We need the right-hand outer wall of a metal drawer cabinet, 641 mm high and 400 mm deep under its lid. Measured from the outer front corner on the floor, the drawer opening starts 25 mm inboard. The back panel's edge lies in that same plane over the rear 21 mm, and takes M4 screws 389.5 mm back, at heights of 200.5 and 490.5 mm. The lid rests on top, with M4 screws 9 mm inboard, 90 and 310 mm back. A welded front frame, 52 mm deep, slides forward into the front edge; its nose lies 23.9 mm inboard and takes an M4 screw 12.5 mm back and 43 mm up. The rear face of its head spans 19 to 37.5 mm inboard and rises 14 mm above the wall's top flange. The head of the frame must be kept from moving back without a screw, against about 100 N. The wall also carries 150 N from the lid. A strip that bears the cabinet's bottom is spot-welded to its inner face, 49.4 to 67.4 mm up and 82 to 370 mm back. It's for indoor use, is wiped damp, and 20,000 are made a year.

A 0.6 mm steel sheet is stiff enough once its edges are folded, so front and rear become posts with a 25 mm face and a 21 mm return. The front post catches the frame's nose, and the rear one lies against the back panel.

The top flange is 18 mm wide, with an 8 mm lip that stiffens its edge. From that lip I slit a tab 24 mm wide. Once the frame is in and held fully forward, it is bent down by hand behind the frame's head. The tab starts 52.5 mm from the front, which leaves 0.5 mm before coating. The four coated faces between post and tab take up about 4 × 0.075 = 0.3 mm of that, so 0.2 mm of play remains. With only 0.2 mm before coating, the tab would foul the frame by 0.1 mm. Its chamfered corner couldn't push the frame forward, since the frame's head stands 14 mm above the flange and meets the tab's straight edge first.

The post stands 0.5 mm clear of the nose, so a dimple reaches across and the foot screw doesn't distort the post. The back screws bite in drawn collars 1.9 mm long, which is 2.7 turns of thread. The panel is pierced and blanked in a die, folded on the brake, posts first, spot-welded to the strip for the bottom, and then powder coated. Four 3.3 mm holes in the bottom flange allow optional feet.

The model, in CadQuery:

```python
"""Right side. Origin: outer front corner on the floor."""

import cadquery as cq

W, D, H = 425, 400, 666
BAR, PLINTH, OPEN_H, DRAWERS = 25, 86, 120, 4            # BAR: the face of posts, crossbars and top
T = 0.6
FIT = 0.5
RELIEF = 1
POST_D = 21
STEP = 22
FLANGE, LIP = 18, 8                                      # top flange of a side, and its raised lip
STOP_W, STOP_L, STOP_LEAD, SLIT = 24, 23, 2, 1.5         # tab that is bent down behind the frame, its cut corners, and the slits beside it
DIMPLE_D = 10                                            # seat of the screw that ties the foot of the frame to a post
FRAME_D = 52
FOOT_HOLES, FOOT_D = (40, 90), 3.3                       # from each corner, for optional feet that are not fitted
PITCH = OPEN_H + BAR
SIDE_H = H - BAR
OPEN_X = W / 2 - BAR
GAP = 2
LEVELS = [PLINTH + GAP + k * PITCH for k in range(DRAWERS)]
SLIDE_Z = 40
REAR_Z = (LEVELS[0] + LEVELS[-1]) / 2 + SLIDE_Z
NOSE_X = OPEN_X + T + FIT
PILOT, CLEAR, COLLAR_H = 3.65, 5, 1.3
TOP_SCREW_Y = 90
BACK_SCREWS = [(D - POST_D / 2, REAR_Z + k * PITCH) for k in (-1, 1)]
TOP_SCREWS = [(-FLANGE / 2, y) for y in (TOP_SCREW_Y, D - TOP_SCREW_Y)]
FRAME_SCREW = (BAR / 2, PLINTH / 2)


def folded(points, t=T):
    """Section of a sheet bent square: it lies left of the points."""
    path = [cq.Vector(*p) for p in points]
    left = [cq.Vector(0, 0, 1).cross(b - a).normalized() for a, b in zip(path, path[1:])]
    other = [p + n * t for p, n in zip(path, [left[0], *(a + b for a, b in zip(left, left[1:])), left[-1]])]
    section = cq.Sketch().polygon([p.toTuple() for p in (*path, *other[::-1], path[0])])
    for p, q, a, b in zip(path[1:], other[1:], left, left[1:]):
        inside, outside = (q, p) if a.cross(b).z > 0 else (p, q)
        for corner, radius in ((inside, t), (outside, 2 * t)):
            section = section.reset().vertices(cq.NearestToPointSelector(corner.toTuple())).fillet(radius)
    return section.reset()


def block(xs, ys, zs):
    """A box between two values on each axis."""
    spans = (xs, ys, zs)
    return cq.Workplane().box(*(b - a for a, b in spans), centered=False).translate(tuple(a for a, _ in spans))


# four coats take up 0.3 of the tab's room behind the frame
lip, tab = T - FLANGE, (FRAME_D + FIT, FRAME_D + FIT + STOP_W)

upright = folded([(-BAR, POST_D), (-BAR, 0), (0, 0), (0, D), (-BAR, D), (-BAR, D - POST_D)])
side = cq.Workplane("XY").placeSketch(upright).extrude(SIDE_H)
for z in (0, SIDE_H):
    side = side.cut(block((-2 * T, 2 * T), (STEP, D - STEP), (z - 3 * T, z + 3 * T)))

flanges = folded([(-BAR, 0), (0, 0), (0, SIDE_H), (lip, SIDE_H), (lip, SIDE_H + LIP)])
side = side.union(
    cq.Workplane("XZ", origin=(0, D - STEP - RELIEF, 0))
    .placeSketch(flanges)
    .extrude(D - 2 * (STEP + RELIEF))
)

for y in (tab[0] - SLIT, tab[1]):
    side = side.cut(block((-BAR, lip + 2 * T), (y, y + SLIT), (SIDE_H - T, H)))
side = side.cut(block((-BAR, lip + T), tab, (SIDE_H - T, H)))
stop = block((lip + T - STOP_L, lip + T), tab, (SIDE_H - T, SIDE_H)).edges("|Z and <X").chamfer(STOP_LEAD)
side = side.union(stop)

# the dimple reaches across to the frame's nose
dimple = cq.Workplane(obj=cq.Solid.makeCone(
    DIMPLE_D / 2 + FIT, DIMPLE_D / 2, FIT, cq.Vector(0, *FRAME_SCREW), cq.Vector(1, 0, 0)))
side = side.union(dimple.translate((T - BAR, 0, 0))).cut(dimple.translate((-BAR, 0, 0)))

side = side.cut(
    cq.Workplane("XY", origin=(0, 0, SIDE_H)).pushPoints(TOP_SCREWS).circle(CLEAR / 2).extrude(-2 * T)
)
side = side.cut(
    cq.Workplane("YZ", origin=(NOSE_X - W / 2, 0, 0)).pushPoints([FRAME_SCREW]).circle(CLEAR / 2).extrude(-2 * T)
)
side = side.cut(
    cq.Workplane("XY", origin=(0, 0, T))
    .pushPoints([(-BAR / 2, y) for f in FOOT_HOLES for y in (f, D - f)])
    .circle(FOOT_D / 2)
    .extrude(-2 * T)
)

# screw collars
collars = cq.Workplane("YZ", origin=(T - BAR, 0, 0)).pushPoints(BACK_SCREWS).circle((PILOT + T) / 2).extrude(COLLAR_H)
pilots = (
    cq.Workplane("YZ", origin=(T - BAR, 0, 0))
    .pushPoints(BACK_SCREWS)
    .circle(PILOT / 2)
    .extrude(COLLAR_H + T, both=True)
)
result = side.union(collars).cut(pilots)
```
